Between a coupling housing and a planetary gearbox goes an adapter that keeps the two shafts within 0.1 mm of each other. The housing has a 58 mm bore in a 98 × 94 mm face, with M6 threads on a 115 mm circle at its corners; the gearbox is 80 mm round, with a 60 mm pilot 3 mm long and four M6 threads on a 70 mm circle, both patterns at 45°. The gearbox's 20 mm shaft reaches 40 mm from its face and must pass through, together with the coupling hub's 32 mm collar, which sits on it up to 4 mm from that face; the drive hangs out sideways with about 10 kg, its centre some 0.2 m away, and the output torque reaches 32 N·m. A motor adapter 100 mm square is fitted later, 66 mm behind the gearbox face. We build 400 a year.

Alignment decides this plate, so its fits are milled from 6061-T6. A spigot of 57.97 mm, 2 mm long, centres it in the housing with 0.03 mm of play, and a 60 mm recess, 3.5 mm deep, centres the gearbox without its pilot bottoming.

The gearbox's screws can only be driven from the housing's side, where the housing's face will cover them. Their heads therefore sink 6.5 mm into the 12 mm plate, 0.5 mm below its surface. The gearbox is bolted to the plate first, and the pair then goes onto the housing.

Those second screws sit at the corners on the 115 mm circle, clear of the 80 mm gearbox body, so a straight driver reaches them before the square motor adapter goes on. The corners are sunk by 4 mm under the heads. A 40 mm hole lets the shaft through and leaves 4 mm all round the hub's collar.

The part in CadQuery (millimetres):

```python
"""Gearbox flange."""

import math
import cadquery as cq

LEAD_IN = 0.5
CLEAR = {4: 4.5, 5: 5.5, 6: 6.6, 8: 9}
HEAD_SEAT = {4: 8, 5: 10, 6: 11, 8: 14}
POCKET_R = 6.5
BELL_BORE = 58
SPIGOT_L = 2
SPIGOT_PLAY = 0.03
FLANGE_W, FLANGE_H, FLANGE_T, FLANGE_CORNER, FLANGE_BORE = 100, 96, 12, 4, 40
FLANGE_SEAT = 4
FLANGE_NOTCH = 34
GEAR_PILOT = 60
GEAR_PILOT_L = 3
GEAR_PCD = 70
GEAR_SEAT = 6.5
MOTOR_PCD = 115


def cos(degrees):
    return math.cos(math.radians(degrees))


def turned(points):
    """A body of revolution about z from (diameter, z) points."""
    return (
        cq.Workplane("XZ")
        .polyline([(d / 2, z) for d, z in points])
        .close()
        .revolve(360, (0, 0), (0, 1))
    )


def spigot(d):
    return [(0, 0), (d - SPIGOT_PLAY, 0), (d - SPIGOT_PLAY, LEAD_IN - SPIGOT_L), (d - SPIGOT_PLAY - 2 * LEAD_IN, -SPIGOT_L), (0, -SPIGOT_L)]


floor = FLANGE_T - GEAR_PILOT_L - 0.5
bore = turned([(0, -SPIGOT_L), (FLANGE_BORE, -SPIGOT_L), (FLANGE_BORE, floor), (GEAR_PILOT, floor), (GEAR_PILOT, FLANGE_T - LEAD_IN),
               (GEAR_PILOT + 2 * LEAD_IN, FLANGE_T), (0, FLANGE_T)])
pockets = (
    cq.Workplane("XY", origin=(0, 0, FLANGE_T - FLANGE_SEAT))
    .rarray(FLANGE_W, FLANGE_W, 2, 2)
    .rect(FLANGE_W - 2 * FLANGE_NOTCH, FLANGE_W - 2 * FLANGE_NOTCH)
    .extrude(FLANGE_SEAT)
    .edges("|Z")
    .fillet(POCKET_R)
)
gear_pitch = GEAR_PCD * cos(45)
motor_pitch = MOTOR_PCD * cos(45)

flange = (
    cq.Workplane("XY")
    .rect(FLANGE_W, FLANGE_H)
    .extrude(FLANGE_T)
    .edges("|Z")
    .chamfer(FLANGE_CORNER)
    .union(turned(spigot(BELL_BORE)))
    .cut(bore)
    # gearbox screws, heads sunk from below
    .copyWorkplane(cq.Workplane("YX"))
    .rarray(gear_pitch, gear_pitch, 2, 2)
    .cboreHole(CLEAR[6], HEAD_SEAT[6], GEAR_SEAT)
    .cut(pockets)
    # motor screws, from above
    .copyWorkplane(cq.Workplane("XY", origin=(0, 0, FLANGE_T)))
    .rarray(motor_pitch, motor_pitch, 2, 2)
    .hole(CLEAR[6])
)

result = flange
```
